One design must serve both the elbow and the wrist of a small robot arm, 6,000 pieces a year. Datum: the joint axis along x.
- At x = -19 is the face of a 19 mm servo horn with four M2 threads in a cross on a 14 mm circle. Its centre screw is driven from outside, after this part is on.
- At x = 18.5 is the outer face of the forearm's wall, 1.5 mm thick. A nylon push rivet with a 3 mm shank and a 6.4 mm head forms the second pivot. It grips 3 to 4 mm in all.
- The next link offers a flat web 22.5 mm from the axis, with four M2 threads on a 10 mm square.
- The forearm's end sweeps a 16 mm radius through 180 degrees.
- Leads pass the joint.
- A knock can put 2 N m on the joint.

With 6,000 a year of one shape, this piece earns a progressive die. It is a U of 1.5 mm 5052-H32, 41 mm wide and 20 mm deep.

The two cheeks differ because the two pivots do. The horn cheek has four 2.2 mm screw holes and an 8 mm hole for the centre screw and its driver. The other has a 3.2 mm hole in which the rivet's shank turns. That cheek stands 0.5 mm off the forearm's wall, so the rivet grips 1.5 + 0.5 + 1.5 = 3.5 mm, the middle of its range.

Both cheeks end in a 10 mm radius, 0.5 mm more than the horn's. The web's inner face lies 21 mm from the axis, 5 mm beyond the forearm's sweep. Slots 4 mm wide in the web and the rivet cheek can take leads or a tie.

The knock loads each horn screw with 2 / (4 x 0.007) = 71 N, about 24 MPa on the hole's edge.

The part in CadQuery (millimetres):

```python
"""Fork. The web's outer face lies on z = 0; the horn cheek is at -x, the rivet cheek at +x."""

import cadquery as cq

SHEET = 1.5
BEND_R = 1.5  # least inside radius of 5052-H32
BEND = BEND_R + SHEET
SLOT_W = 4  # cable slots
CENTRE_HOLE = 8  # passes the horn's centre screw and its driver
CLEAR = {1.6: 1.8, 2: 2.2, 2.5: 2.7, 3: 3.4, 4: 4.3}
HORN_PCD = 14  # servo horn pattern: four holes in a cross
CROSS = [(HORN_PCD / 2, 0), (0, HORN_PCD / 2), (-HORN_PCD / 2, 0), (0, -HORN_PCD / 2)]
WEB_PITCH = 10  # four screws in a square join brackets web to web
SQUARE = [(sx * WEB_PITCH / 2, sy * WEB_PITCH / 2) for sx in (1, -1) for sy in (1, -1)]
FORK_W, FORK_DEPTH, FORK_AXIS = 41, 20, 22.5
FORK_SLOT_L, FORK_SLOT_AT = 9, 12
WEB_SLOT_X, WEB_SLOT_L = 13, 10  # cable slots in the webs
RIVET_D = 3
RIVET_PLAY = 0.2


def channel(plane, width, height):
    """Section of a bent U: the web's outer face lies on the plane's x axis, the legs rise along its y."""
    x = width / 2
    return (
        cq.Workplane(plane)
        .moveTo(-x, height)
        .lineTo(-x, BEND)
        .tangentArcPoint((BEND, -BEND))
        .lineTo(x - BEND, 0)
        .tangentArcPoint((BEND, BEND))
        .lineTo(x, height)
        .lineTo(x - SHEET, height)
        .lineTo(x - SHEET, BEND)
        .tangentArcPoint((-BEND_R, -BEND_R))
        .lineTo(-x + BEND, SHEET)
        .tangentArcPoint((-BEND_R, BEND_R))
        .lineTo(-x + SHEET, height)
        .close()
    )


def web_holes(screw_hole):
    """The pattern by which brackets are screwed web to web, while the jig's pilot stands in the centre hole"""
    return cq.Workplane("XY").circle(CENTRE_HOLE / 2).pushPoints(SQUARE).circle(screw_hole / 2)


cheek_outline = (
    cq.Workplane("YZ")
    .slot2D(2 * FORK_AXIS + FORK_DEPTH, FORK_DEPTH, 90)
    .extrude(FORK_W, both=True)
)
horn_holes = (
    cq.Workplane("YZ", origin=(0, 0, FORK_AXIS))
    .circle(CENTRE_HOLE / 2)
    .pushPoints(CROSS)
    .circle(CLEAR[2] / 2)
    .extrude(-FORK_W)
)
rivet_holes = (
    cq.Workplane("YZ", origin=(0, 0, FORK_AXIS))
    .circle((RIVET_D + RIVET_PLAY) / 2)
    .pushPoints([(0, -FORK_SLOT_AT)])
    .slot2D(FORK_SLOT_L, SLOT_W, 90)
    .extrude(FORK_W)
)
web_slots = (
    cq.Workplane("XY")
    .pushPoints([(WEB_SLOT_X, 0), (-WEB_SLOT_X, 0)])
    .slot2D(WEB_SLOT_L, SLOT_W, 90)
    .extrude(SHEET)
)

fork = (
    channel("XZ", FORK_W, FORK_AXIS + FORK_DEPTH)
    .extrude(FORK_DEPTH / 2, both=True)
    .intersect(cheek_outline)
    .cut(horn_holes)
    .cut(rivet_holes)
    .cut(web_holes(CLEAR[2]).extrude(SHEET))
    .cut(web_slots)
)

result = fork
```
